- The coloured iris of a toy kitten's eye. It glows from lamps behind it and carries a dark lens, the pupil, through which infrared must pass.
- Datum: eye's axis; z = 0 at the rim of its seat in the face, outward positive.
- Seat: a cone 0.9 mm deep, 27.2 mm across at the rim and 25.0 at its floor. A light opening of 23.2 mm passes through the floor.
- Lens: 20.8 mm across with a flat back at z = 0.15, centred 1.4 mm above the axis. Its front is a dome of 32 mm radius.
- Infrared needs a clear view at least 17 mm across behind the lens.
- Fingers poke it, and the 250 g toy may fall on its face from 850 mm.
- Two per toy: 200,000 a year.

Light and blows decide the material: tinted polycarbonate lets the lamps through and doesn't shatter.

The back is a cone that follows the seat with 0.1 mm of gap, 24.8 mm across at its foot. It rests on the narrow floor round the light opening and is glued there. The front is a dome of the lens's own 32 mm radius, so that the two read as one eyeball.

A pocket 20.9 mm across takes the lens. Under it, a hole of 17.8 mm leaves the infrared path open and a ledge 1.55 mm wide and about 1 mm thick, which supports the lens when it is pushed.

Since the pupil sits high, the rim is 1.35 mm wide above it and 4.15 below. The gate goes on the wide side, where the melt enters most easily. All faces open along the eye's axis.

The part in CadQuery (millimetres):

```python
"""Eye ring. Translucent, and lit from behind."""

import cadquery as cq

EYE_R = 13.5
EYE_DEEP = 0.9
EYE_DOME = 32
EYE_FLARE = 1.2
PUPIL_R = 10.4
PUPIL_UP = 1.4
LENS_SEAT = 0.15


def eye_dome(lift):
    z = lift - (EYE_DOME**2 - EYE_R**2) ** 0.5
    return cq.Workplane("XZ", origin=(0, 0, z)).sphere(EYE_DOME)


ring = (
    cq.Workplane("XZ")
    .polyline(
        [
            (0, -EYE_DEEP + 0.03),
            (EYE_R - EYE_DEEP * EYE_FLARE, -EYE_DEEP + 0.03),
            (EYE_R - 0.3, -0.25),
            (EYE_R - 0.3, 4),
            (0, 4),
        ]
    )
    .close()
    .revolve(360, (0, 0), (0, 1))
    .intersect(eye_dome(0.15))
)

seat = (
    cq.Workplane("XY", origin=(0, PUPIL_UP, LENS_SEAT))
    .circle(PUPIL_R + 0.05)
    .extrude(5 - LENS_SEAT)
)
pupil = cq.Workplane("XY", origin=(0, PUPIL_UP, -2)).circle(PUPIL_R - 1.5).extrude(7)

result = ring.cut(seat).cut(pupil)
```
